At the elbow of a folding arm, the outer beam hangs between two plates on the inner link. This is the lower one, and it carries the beam's weight. Datum: elbow axis; depths count down from the plate's top face, which lies against the link's underside.

1. Link: 150 mm wide tube, centre line 170 mm to one side (y = 170), ending 80 mm short of the axis (x = −80).
2. Fitted from below: an 85 × 8 seal at the top; an 85 × 17 bearing starting at 11 mm; a 1 mm shim; a cap 135 mm across with a 4 mm spigot and six M6 screws on 112 mm.
3. The bearing must line up with the one in the upper plate.
4. Load: 2.2 kN sideways, 1.3 kN down.
5. Oil mist.
6. Quantity: 20 a year.

The stack of bearing, shim and spigot ends 11 + 17 + 1 + 4 = 33 mm down. I take 35 mm plate and sink the cap's seat 2 mm, so it gets a clean machined face.

The outline is a 90 mm radius round the axis, joined by straight flanks to a root 280 mm long and as wide as the link. Of that root, 235 mm lies on the tube. The downward load acts 124 mm from the tube's nearest corner: 1,300 N × 124 mm = 161 N m, or about 3 MPa across the 240 mm of plate there. Thickness comes from the bearing, not from strength.

The plate is flame-cut S235 with broken edges, welded to the link. Only then is the 85 mm bore cut, from below, so that it can locate the upper plate's bore. Three 8 mm holes hold the plate in the mill's fixture. The downward load ends on the cap, at about 220 N per screw; the tapered rollers' own thrust adds to that.

The model, in OpenSCAD:

```openscad
// Lower fork. The elbow axis is Z; the underside lies on z = 0 and the top face, from which the brief counts depths, on z = 35.

$fn = 96;
LARGE_FN = 240;  // for the outline and the pivot's bore

FIXTURE_D = 8;
PIVOT_BEARING = [60, 85, 17, 14];
CAP_D = 135;
CAP_PCD = 112;
CAP_SEAT = 33;
ELBOW_OFFSET = 170;
LINK_W = 150;
FORK_T = 35;
FORK_R = 90;
FORK_BACK = -315;
FORK_SHORT = 35;
FORK_CORNER = 12;
FORK_FIXTURE_AT = [[-200, 65], [-100, 10], [-45, 160]];  // holes for the mill's fixture
SCREW_M = 6;
PITCH = 1;
SCREW_DEPTH = 12;
LEAD_IN = 0.8;
EDGE_BREAK = 0.5;  // on the cut edges that a hand meets
eps = 0.01;

// A disc of the fork's thickness with both rims chamfered.
module disc(r) {
    rotate_extrude()
        polygon([
            [0, 0], [r - EDGE_BREAK, 0], [r, EDGE_BREAK],
            [r, FORK_T - EDGE_BREAK], [r - EDGE_BREAK, FORK_T], [0, FORK_T]
        ]);
}

module fork_blank() {
    r = FORK_CORNER;
    near = ELBOW_OFFSET - LINK_W / 2 + r;
    far = ELBOW_OFFSET + LINK_W / 2 - r;
    hull() {
        disc(FORK_R);
        for (at = [[-FORK_SHORT - r, far], [FORK_BACK + r, far], [FORK_BACK + r, near]])
            translate(at) disc(r);
    }
}

// A blind tapped hole that goes up from z = 0, with its core drilled deeper.
module tapped(m, pitch, depth) {
    core = m - pitch;
    deep = depth + 3 * pitch;
    rotate_extrude()
        polygon([
            [0, -eps], [m / 2, -eps], [m / 2, depth], [core / 2, depth],
            [core / 2, deep], [0, deep + core / 2 / tan(70)]
        ]);
}

// What a plate has for a pivot's bearing; it is all cut from the outer face, in the weldment.
module housing(thickness) {
    seat = thickness - CAP_SEAT;
    seat_r = (CAP_D + 1) / 2;
    bore_r = PIVOT_BEARING[1] / 2;
    rotate_extrude($fn = LARGE_FN)
        polygon([
            [0, -eps], [seat_r, -eps], [seat_r, seat],
            [bore_r + LEAD_IN, seat], [bore_r, seat + LEAD_IN],
            [bore_r, thickness + eps], [0, thickness + eps]
        ]);
    for (k = [0:5])
        rotate([0, 0, 30 + k * 60])
            translate([CAP_PCD / 2, 0, seat])
                tapped(SCREW_M, PITCH, SCREW_DEPTH);
}

difference() {
    fork_blank($fn = LARGE_FN);
    for (at = FORK_FIXTURE_AT)
        translate([at[0], at[1], -eps])
            cylinder(d = FIXTURE_D, h = FORK_T + 2 * eps);
    housing(FORK_T);
}
```
